Design the lever that releases a descender's brake. Datum: pivot axis on the rear plate's inner face; x right, y up, z forward, brake released.

The lever lies between the rear plate and the cam, in z = 0 to 4.25, and turns with the cam about an 11.92 mm bushing. A 6 mm dowel at radius 19.5, 198° and an M5 countersunk screw at radius 18, -68° join it to the cam; the screw's head must not reach the rear plate. A 1.3 mm spring leg crosses the lever at radius 10.8, 136° and stays still while the lever turns 36° clockwise. The lever should also hold this leg wound until the cam is fitted.

The hand pulls sideways with up to 450 N, 89 mm below the pivot, on a rubber sleeve that mustn't slide off. Lower than y = -40, stay left of x = -16, where the frame is. Outdoor use; 20,000 a year.

The lever is flat, and 4.25 mm is all the room there is, so I blank it from 4 mm 7075-T6 sheet. Left bare, this alloy pits in the wet, the more so against the stainless cam, dowel and screw. So I have it anodised, 15 µm thick and sealed, once all but the dowel's seat is cut; this adds less than 0.01 mm a face. The seat is reamed afterwards, for its press fit, and the dowel goes in with retaining compound, which keeps water out of the bare bore.

The arm is 17 mm wide and passes left of the frame. At its root, 58 mm above the hand, 450 N gives 26 Nm. Over about 174 mm³, with the outer edge rounded, that is 150 MPa, against a yield of 503. Three 8 mm holes save weight lower down, where the moment is small.

The head is bored 12.2 mm to clear the bushing by 0.14 mm a side, as the cam runs on it and carries the lever, and has a reamed seat for the dowel. The screw's countersink is 11.5 mm wide, which sinks the head below the surface and still leaves a land of 1.15 mm.

A curved slot 3.3 mm wide lets the spring's leg pass. It spans 39°, 3° more than the travel, and its end holds the leg during assembly.

The outer front edge is rounded to R 3. Near the tip, the inner edge slopes in by 1.2 mm and steps out again, to catch the sleeve.

The part in CadQuery (millimetres):

```python
"""Handle.

z = 0 is its rear face, 0.25 mm in front of the rear plate's inner face. In place, with the brake released,
it is turned ARM_TILT degrees anticlockwise about the pivot, as seen from the front.
"""

import cadquery as cq
from math import atan2, cos, degrees, radians, sin

DOWEL_D, DOWEL_FIT = 6, 0.02  # m6 pins in seats reamed that much under size
CAM_R = 23.5
TRAVEL = 36  # to the stop, 7 short of dead centre; rope of 13 to 9 mm stops the cam at about 22 to 30 degrees
STOP_R = 19.5
STOP_ANGLE = 180 + TRAVEL / 2
SCREW_R = 18
SCREW_ANGLE = -68
SCREW_HOLE = 5.8
SCREW_SINK = 11.5
ARM_TILT, ARM_X, ARM_TOP, ARM_ROUND = 1.5, -37.5, -8, 3
ARM_T, ARM_IN, ARM_END = 4, -20.5, -128  # thickness, inner edge and end
HANDLE_HEAD = [(-17, 17, 12), (19.5, 7, 6), (18.5, -25, 20), (ARM_IN, -31, 14)]
BARB = [(ARM_IN, -106, 0), (ARM_IN - 1.2, -118, 0), (ARM_IN, -118, 0)]  # the grip catches behind it
ARM_HOLES, ARM_HOLE_D = [((ARM_X + ARM_IN) / 2, y) for y in (-72, -87, -102)], 8  # save weight
HANDLE_BORE, LEG_SLOT_R, LEG_SLOT_W = 12.2, 11, 3.3  # the slot's end keeps the spring wound while the cam is off
LEG_SLOT_SPARE = 3  # degrees; once fitted, the leg bears on the rear plate and not on the slot's end
CAM_COIL_R = 10.5
CAM_WRAP = 1444
CAM_LEG_R = 2.4
CAM_LEG_ANGLE = 106


def polar(r, angle, about=(0, 0)):
    return about[0] + r * cos(radians(angle)), about[1] + r * sin(radians(angle))


def bearing(point, about=(0, 0)):
    return degrees(atan2(point[1] - about[1], point[0] - about[0]))


def rounded(corners, height):
    """A plate from its corners."""
    plate = cq.Workplane("XY").polyline([c[:2] for c in corners]).close().extrude(height)
    for x, y, radius in corners:
        if radius:
            corner = cq.selectors.NearestToPointSelector((x, y, height / 2))
            plate = plate.edges("|Z").edges(corner).fillet(radius)
    return plate


def slot_arc(plate, radius, start, sweep, width):
    """Cut a round-ended slot along an arc about the origin."""
    inner, outer = radius - width / 2, radius + width / 2
    middle, end = start + sweep / 2, start + sweep
    cap = degrees(width / 2 / radius)
    # the caps' crowns lie square to the radius at the slot's ends
    start_x, start_y = polar(radius, start)
    end_x, end_y = polar(radius, end)
    return (
        plate.moveTo(*polar(outer, start))
        .threePointArc(polar(outer, middle), polar(outer, end))
        .threePointArc(polar(width / 2, end + 90, (end_x, end_y)), polar(inner, end))
        .threePointArc(polar(inner, middle), polar(inner, start))
        .threePointArc(polar(width / 2, start - 90, (start_x, start_y)), polar(outer, start))
        .close()
        .cutBlind(ARM_T)
    ) if cap else plate


LEG_LEAD = bearing((CAM_COIL_R, CAM_LEG_R))
COIL_START = (CAM_LEG_ANGLE + LEG_LEAD + CAM_WRAP) % 360
LEG_ARC = (LEG_SLOT_R, COIL_START + LEG_LEAD - ARM_TILT - LEG_SLOT_SPARE, TRAVEL + LEG_SLOT_SPARE)  # radius, start, sweep
HANDLE_STOP, HANDLE_SCREW = polar(STOP_R, STOP_ANGLE - ARM_TILT), polar(SCREW_R, SCREW_ANGLE - ARM_TILT)
HANDLE_OUTLINE = [(ARM_X, ARM_TOP, 2), *HANDLE_HEAD, *BARB, (ARM_IN, ARM_END, 4), (ARM_X, ARM_END, 2)]
DOWEL_SEAT = DOWEL_D - DOWEL_FIT  # reamed after anodising


def arm_section(inner):
    """The handle's section from its rounded outer edge to x = inner."""
    return (
        cq.Workplane("XZ")
        .moveTo(inner, 0)
        .lineTo(ARM_X, 0)
        .lineTo(ARM_X, ARM_T - ARM_ROUND)
        .tangentArcPoint((ARM_X + ARM_ROUND, ARM_T), relative=False)
        .lineTo(inner, ARM_T)
        .close()
    )


handle = rounded(HANDLE_OUTLINE, ARM_T)
handle = handle.pushPoints([(0, 0)]).circle(HANDLE_BORE / 2).cutBlind(ARM_T)
handle = slot_arc(handle, *LEG_ARC, LEG_SLOT_W)
handle = handle.pushPoints([HANDLE_STOP]).circle(DOWEL_SEAT / 2).cutBlind(ARM_T)
handle = handle.pushPoints(ARM_HOLES).circle(ARM_HOLE_D / 2).cutBlind(ARM_T)
handle = handle.intersect(arm_section(CAM_R).extrude(-ARM_END, both=True))
handle = (
    handle.faces("<Z")
    .workplane(origin=(*HANDLE_SCREW, 0))
    .cskHole(SCREW_HOLE, SCREW_SINK, 90)
)

result = handle
```
